A drone's flight electronics need a shelf that keeps rotor vibration, 42 to 56 Hz, away from their inertial sensors. It floats above a hub plate, under a canopy.

From the shelf's centre (x forward, y left):

- Four rubber dampers, 15 mm high with M4 threads, stand at (±60, ±104).
- Flight controller: M4 screws at (-28, ±43).
- Satellite receiver: (42, ±36).
- Radio: (±44, 80).
- CAN hub: (±44, -78).
- Together these weigh 325 g, and their screws go in from above; nobody can reach underneath.
- Canopy posts, 15 mm thick, stand at (-86, ±95) and (64, ±132). The shelf must not touch them when it moves.

Twenty aircraft a year, one shelf each.

Everything sits on one level, so a flat plate will do: 2 mm 6061-T6, laser-cut, tumbled and anodised. It weighs about 170 g, half as much as its load, and that mass helps the dampers.

At 138 × 226 mm with 9 mm corners, it reaches just 9 mm past the damper screws. That leaves over 9 mm to the nearest canopy post, so the shelf can move on its mounts without knocking.

The dampers stand at the corners, outside the screws of all four units, which keeps the load between them and limits rocking.

In solid rubber, though, they would miss the main need. Rubber 15 mm thick and 15 mm high has about 15 N/mm even when soft, so four such dampers under 0.5 kg of shelf and load would bounce at about 55 Hz, within the rotors' band, and magnify the vibration. Their designer is therefore asked for soft gel mounts of the same height and thread, with about 0.6 N/mm each in every direction; they fit the shelf's holes as they are. On these the shelf bounces at 11 Hz, rocks at up to 20 Hz and sags 2 mm. At 42 Hz it passes on about a tenth of the up-and-down vibration and a third of the rocking, and less above. Mounts of 2 N/mm would cure the bounce, but leave the shelf rocking at about 36 Hz, too near the band. Pushed sideways at 4 g, it moves 8 mm on the softer ones, still clear of the posts.

With no access from below, each unit needs a captive thread, and 2 mm is too thin to tap for M4. Eight 5.4 mm holes therefore take clinch nuts, pressed in before the deck is fitted. These holes are finished in a jig, because the nuts need a closer size than the laser gives; the damper holes are 4.5 mm clearance.

The part in build123d (millimetres):

```python
"""Deck."""

from collections import namedtuple
from functools import cache
from math import radians, tan
from build123d import *

DECK_T = 2
DAMPER_AT = (60, 104)                                  # soft gel mounts, about 0.6 N/mm each in every direction
PZ = (0, 0, 1)
NZ = (0, 0, -1)
SIDES = (-1, 1)
BELOW = (Align.CENTER, Align.CENTER, Align.MAX)
CLINCH_M4 = (5.4, 7.9, 2)
CLINCH_D, RIVET_D = CLINCH_M4[0], 6                    # holes for M4 clinch nuts and M4 rivet nuts
SUNK_D = {4.5: 9, RIVET_D: 7}                          # countersinks for ISO 10642 M4 and for a rivet nut's head
LEAD_IN = 0.5
PITCH = {3: 0.5, 4: 0.7, 5: 0.8, 6: 1, 8: 1.25, 10: 1.5, 12: 1, 16: 1.5, 20: 1.5}   # M12, M16 and M20 are fine threads
Bore = namedtuple("Bore", "at into d depth kind")


def bores(points, into, d, depth, kind="plain"):
    """Holes. plain, reamed, tapped and sunk go through a wall; blind is tapped and seat is reamed, each with its drill's point."""
    return [Bore(tuple(p), tuple(into), d, depth, kind) for p in points]


def seen_from(frame, holes):
    """Holes given in a frame, in the coordinates that the frame stands in."""
    return [h._replace(at=tuple((frame * Pos(h.at)).position), into=tuple((frame * Pos(h.into)).position - frame.position)) for h in holes]


def lead_in(at, into, d):
    with Locations(Plane(at, z_dir=-Vector(into))):
        Cone(d / 2 - LEAD_IN, d / 2 + LEAD_IN, 2 * LEAD_IN, align=BELOW, mode=Mode.SUBTRACT)


def has_lead_in(hole):
    return hole.kind == "reamed" and hole.d > 6


def drill(*tables):
    """Cuts the holes into the piece being built."""
    for hole in (h for table in tables for h in table):
        with Locations(Plane(hole.at, z_dir=-Vector(hole.into))):
            Cylinder(hole.d / 2, hole.depth, align=BELOW, mode=Mode.SUBTRACT)
            if hole.kind == "sunk":
                Cone(0, SUNK_D[hole.d] / 2, SUNK_D[hole.d] / 2, align=BELOW, mode=Mode.SUBTRACT)
            if hole.kind in ("blind", "seat"):
                core, deep = ((hole.d - PITCH[hole.d]) / 2, hole.depth + 2.5 * PITCH[hole.d]) if hole.kind == "blind" else (hole.d / 2 - 0.1, hole.depth + 0.5)
                Cylinder(core, deep, align=BELOW, mode=Mode.SUBTRACT)
                with Locations((0, 0, -deep)):
                    Cone(0, core, core / tan(radians(59)), align=BELOW, mode=Mode.SUBTRACT)
        if has_lead_in(hole):
            lead_in(hole.at, hole.into, hole.d)


def corners(x, y, z=0):
    return [(i * x, j * y, z) for i in SIDES for j in SIDES]


def rounded(w, h, r):
    with BuildSketch() as sketch:
        RectangleRounded(w, h, r)
    return sketch.sketch


BRANCH_SCREWS = 43
LUG_REACH = 8
LUG_T = 5
UNITS = {"Flight controller": (70, 50, 24, "ports"), "Radio": (72, 54, 26, "fan"), "CAN hub": (72, 50, 16, "ports"), "Satellite receiver": (56, 40, 16, "ports"),
         "Tool converter": (200, 84, 135, "fins"), "Avionics converter": (200, 76, 85, "ports"), "Main fuse": (90, 36, 40, "studs"), "Main contactor": (66, 62, 64, "studs"),
         "Vision computer": (126, 160, 20, "ports"), "Tool contactor": (50, 46, 22, "studs"), "Terminal block": (50, 60, 20, "ports"), "Home switch": (24, 20, 46, ""),
         "Junction box": (80, 50, 24, "ports"), "Branch fuses": (2 * (BRANCH_SCREWS - LUG_REACH), 40, 24, "ports")}
AVIONICS = {"Flight controller": (-28, 0, 90), "Satellite receiver": (42, 0, 90), "Radio": (0, 80, 0), "CAN hub": (0, -78, 0)}   # x, y and turn on the deck


def unit_screws(name):
    return bores([(i * (UNITS[name][0] / 2 + LUG_REACH), 0, LUG_T) for i in SIDES], NZ, 4.5, LUG_T)


DECK_SCREWS = bores(corners(*DAMPER_AT, DECK_T), NZ, 4.5, DECK_T)
DECK_CLINCHES = bores([h.at for name, (x, y, turn) in AVIONICS.items() for h in seen_from(Pos(x, y, -LUG_T) * Rot(0, 0, turn), unit_screws(name))], PZ, CLINCH_D, DECK_T, "reamed")
DECK_HOLES = DECK_SCREWS + DECK_CLINCHES


@cache
def make_deck():
    with BuildPart() as deck:
        extrude(rounded(2 * DAMPER_AT[0] + 18, 2 * DAMPER_AT[1] + 18, 9), DECK_T)
        drill(DECK_HOLES)
    return deck.part


result = make_deck()
```
